Two jaws form the slit that trims a CT scanner's X-ray beam along the bore. 60 a year. Positions are from the beam's centre, on the collimator's exit face.

- The slit is 4.5 mm wide. It is set against a gauge, and must then never shift, though the rotor turns once a second.
- The beam comes from a focus 92 mm behind the face, through a slot of 95 × 12 mm. What falls beside the slit must be stopped. The tube runs at 120 kV.
- The face is 152 × 56 mm, with M4 threads at (±35, ±20.25). It can be drilled further. The collimator's own screws stand on it at (±59, ±19), on washers 15 mm across.
- Up to 15 mm may stand on the face.
- Cost counts: the maker mills its own parts, and has no means of grinding hard metals.

Tungsten would stop the beam in a few millimetres, and its heavy alloys can be milled with carbide tools, but it is dear. Lead is too soft for an edge that is set to a gauge. Brass mills cleanly, and there is room to make it thick: at 100 keV, 10 mm of it passes under 2 %, and far less of the softer rays.

Each jaw is 100 × 24 × 10 mm. From the slit's edge it covers the rest of the slot and ends inside the face. Rays at the very ends of the fan leave through the jaw's end after about 6 mm of brass, so that spot needs measuring.

Two 4.5 mm holes take the screws with enough play to set the slit. Once it is right, two 4 mm pin holes are reamed through jaw and collimator together, and the pins hold the setting for good. All four holes lie in the outer half of the jaw, away from the beam. The jaws are alike, one turned round.

The model, in OpenSCAD:

```openscad
// Collimator jaw.
//
// The origin is the middle of the jaw, 14.25 mm from the beam's centre; z = 0 lies on the collimator's face, and the edge at y = -12 forms the slit.

$fn = 96;

jaw_size = [100, 24, 10];
jaw_screws = [-35, 35];
jaw_pins = [[-18, 7], [18, 7]];
clear_m4 = 4.5;
eps = 0.01;

jaw_holes = [for (x = jaw_screws) [x, 6]];

module bores(points, d) {
    for (p = points)
        translate([p[0], p[1], -eps])
            cylinder(d = d, h = jaw_size[2] + 2 * eps);
}

difference() {
    translate([-jaw_size[0] / 2, -jaw_size[1] / 2, 0])
        cube(jaw_size);
    bores(jaw_holes, clear_m4);
    bores(jaw_pins, 4);
}
```
